- Supports the rear ends of two gas burners across a grill's firebox.
- Datum: middle of the burners' seating plane; x across, z up.
- Each burner has a foot 24 mm wide that lies on z = 0 from y = -14 to 16, with a slot for an M6 screw at x = ±152, y = 0.
- The user takes a burner out from above, with one tool, then slides it 46 mm to the rear. Nobody can reach underneath to hold anything.
- Upright baffles at both sides: inner faces at x = ±253.8.
- Load: about 5 N from each burner.
- Temperature about 250 °C, with grease dripping past into a tray whose top is at z = -60.
- Needed: 2,000 a year.

Access, more than load, shapes this rail. Two burners of 5 N put only about 0.5 N·m into it, roughly 4 MPa, so 1.2 mm stainless 304 is ample and stands the 250 °C.

The section is a channel, 28 mm wide and 14 mm deep, open downward. The top is flat, so the burner feet slide back over it without catching. The legs stiffen it and leave 25.6 mm between them, enough for a 10 mm square M6 nut welded under each 6.2 mm hole. The user then needs only the tool on the screw.

A narrow rail also lets grease and air pass on both sides, and an open channel holds no grease.

The rail is 507.6 mm long, the distance between the baffles, and is welded to them at its ends. It is laser-cut and folded twice.

The model, in FreeCAD:

```python
"""Burner rail."""

import FreeCAD as App
import Part
from FreeCAD import Vector

SHEET = 1.2
PIN_HOLE = 6.2
HANDS = (-1, 1)  # left, right
BAFFLE_X = 255
BURNER_RAIL = (28, 14)
KNOB_X = 152

width, leg = BURNER_RAIL
length = 2 * (BAFFLE_X - SHEET)
bend = SHEET  # inside radius


def rounded_bar(bar_width, height, radius):
    bar = Part.makeBox(length, bar_width, height, Vector(-length / 2, -bar_width / 2, -leg))
    top_edges = [
        e for e in bar.Edges
        if e.BoundBox.XLength > length / 2 and e.BoundBox.ZMin > -leg / 2
    ]
    return bar.makeFillet(radius, top_edges)


inside = rounded_bar(width - 2 * SHEET, leg - SHEET, bend)

rail = rounded_bar(width, leg, bend + SHEET).cut(inside)
for h in HANDS:
    rail = rail.cut(Part.makeCylinder(PIN_HOLE / 2, 2 * leg, Vector(h * KNOB_X, 0, -leg)))

result = rail
Part.show(result)
```
